- Finishes the end of a strut's tube, holds a cross pin, and gives a sliding joint room to run in.
- Datum: the collar's outer face, on the tube's axis; depths count back toward the tube.
- Tube: 18 mm outside, bonded in, its end at a depth of 13 mm.
- Cross pin: a 3 × 24 mm spring pin at a depth of 17 mm, through collar and tube. It also runs in a slot of a 10 mm rod inside, as the rod's key and end stop.
- On the rod sits a joint hub, 16 mm across. At mid-travel its end is level with the datum, and it moves 12 mm each way.
- The pin's ends must not stand out where hands set the strut.
- Load: hand force, when the joint is pulled against its stops.
- Make 80 a year.

A plain turned ring of 6061 does all of this, with both bores cut from the socket's end.

The mouth is 17 mm across and 13 mm deep. The sliding hub has 0.5 mm of air round it, and 1 mm behind it when fully in. Behind the mouth the bore opens to 18.1 mm for the bonded tube. The step of 0.55 mm between the two stops the tube at the right depth, so pin hole and tube hole line up.

The socket holds 11 mm of tube, and the pin crosses it 4 mm from the tube's end. The outside is 34 mm, so the 24 mm pin can sit 5 mm below the surface at both ends. Toward the strut the collar steps down to a 22 mm neck, 4 mm long. The rims are chamfered by 1 mm for the hand.

CAD program (CadQuery, mm):

```python
"""End collar."""

import cadquery as cq

EDGE = 0.5  # lead-in chamfers and broken edges
SOCKET_BORE = 18.1
SOCKET_PIN_D = 3
COLLAR_D, COLLAR_L, COLLAR_NECK_D, COLLAR_NECK, COLLAR_SEAT, COLLAR_MOUTH = 34, 20, 22, 4, 11, 17
KEY_IN = 4
COLLAR_FLOOR = COLLAR_SEAT - COLLAR_L - COLLAR_NECK
KEY_AT = COLLAR_FLOOR - KEY_IN

neck = cq.Workplane("XY", origin=(0, 0, -COLLAR_L)).circle(COLLAR_NECK_D / 2).extrude(-COLLAR_NECK)
socket = cq.Workplane("XY", origin=(0, 0, COLLAR_FLOOR)).circle(SOCKET_BORE / 2).extrude(-COLLAR_SEAT)
mouth = cq.Workplane("XY").circle(COLLAR_MOUTH / 2).extrude(COLLAR_FLOOR)
tube_pin = cq.Workplane("XZ", origin=(0, 0, KEY_AT)).circle(SOCKET_PIN_D / 2).extrude(COLLAR_D / 2, both=True)

collar = (  # the joint's hub runs into its mouth
    cq.Workplane("XY")
    .circle(COLLAR_D / 2)
    .extrude(-COLLAR_L)
    .edges("%CIRCLE")
    .chamfer(1)
    .union(neck)
    .cut(socket)
    .cut(mouth)
    .faces("<Z")
    .edges()
    .chamfer(EDGE)
    .faces(">Z")
    .edges(cq.selectors.RadiusNthSelector(0))
    .chamfer(EDGE)
    .cut(tube_pin)
)

result = collar
```
